Six M3 screws, each pulling about 3.3 kN, hold the bottom of a thin flexing steel cup against an output hub, and something must spread their load from inside the cup. The cup's boss is 16 mm across, and the 0.23 mm diaphragm that starts at its edge must stay free to bend; with the boss's inner face as 0, the hub's 5.99 mm pilot stands 1.8 mm proud, two 2 mm dowels stand 1.5 mm proud on a 12.8 mm circle at 90° and 270°, and the screws, with 5.5 mm heads, sit on an 11.6 mm circle at 0° and every 60°. The plate may take up to 3 mm of height and 22 mm of diameter, works in grease, and is needed 1,200 times a year.

The screws' clamping force has to land on the boss and nowhere else. I make a washer of C45, 2 mm thick, turned and parted from bar, drilled, faced and blackened.

It is 17.6 mm across, but its flat face ends at 15.6 mm. From there the rim falls back 0.3 mm, so the plate never touches the flexing diaphragm. About 107 mm² of flat remains between the holes; 20 kN on it gives 187 MPa, which C45 bears.

Both faces are alike, so the plate can't go in upside down. The 6.1 mm bore finds the hub's pilot, and two 2.1 mm holes pass the dowels with clearance: they turn the plate to its screws and carry nothing here. The screw holes are 3.2 mm.

The model, in CadQuery:

```python
"""Clamp plate. Both faces are alike; the hub's pilot centres it and the dowels clock it."""

from math import cos, radians, sin
import cadquery as cq

DOWEL_CLEAR_D = 2.1
CUP_PCD = 11.6
CUP_SCREW_HOLE = 3.2
CUP_SCREW_ANGLES = range(0, 360, 60)
CUP_DOWEL_PCD = 12.8
CUP_DOWEL_ANGLES = (90, 270)
CLAMP_D, CLAMP_T, CLAMP_BORE = 17.6, 2, 6.1
CLAMP_FACE_D, CLAMP_RELIEF = 15.6, 0.3  # it bears on the boss only, either way up


def polar(d, angle):
    return d / 2 * cos(radians(angle)), d / 2 * sin(radians(angle))


def half_section(*corners):
    """The half section of a round piece, through corners given as (diameter, z)."""
    return cq.Workplane("XZ").polyline([(d / 2, z) for d, z in corners]).close()


plate = (
    half_section((CLAMP_BORE, 0), (CLAMP_FACE_D, 0), (CLAMP_D, CLAMP_RELIEF), (CLAMP_D, CLAMP_T - CLAMP_RELIEF), (CLAMP_FACE_D, CLAMP_T),
                 (CLAMP_BORE, CLAMP_T))
    .revolve(360, (0, 0, 0), (0, 1, 0))
    .faces(">Z").workplane(origin=(0, 0, CLAMP_T))
    .pushPoints([polar(CUP_PCD, a) for a in CUP_SCREW_ANGLES])
    .hole(CUP_SCREW_HOLE)
    .faces(">Z").workplane(origin=(0, 0, CLAMP_T))
    .pushPoints([polar(CUP_DOWEL_PCD, a) for a in CUP_DOWEL_ANGLES])
    .hole(DOWEL_CLEAR_D)
)

result = plate
```
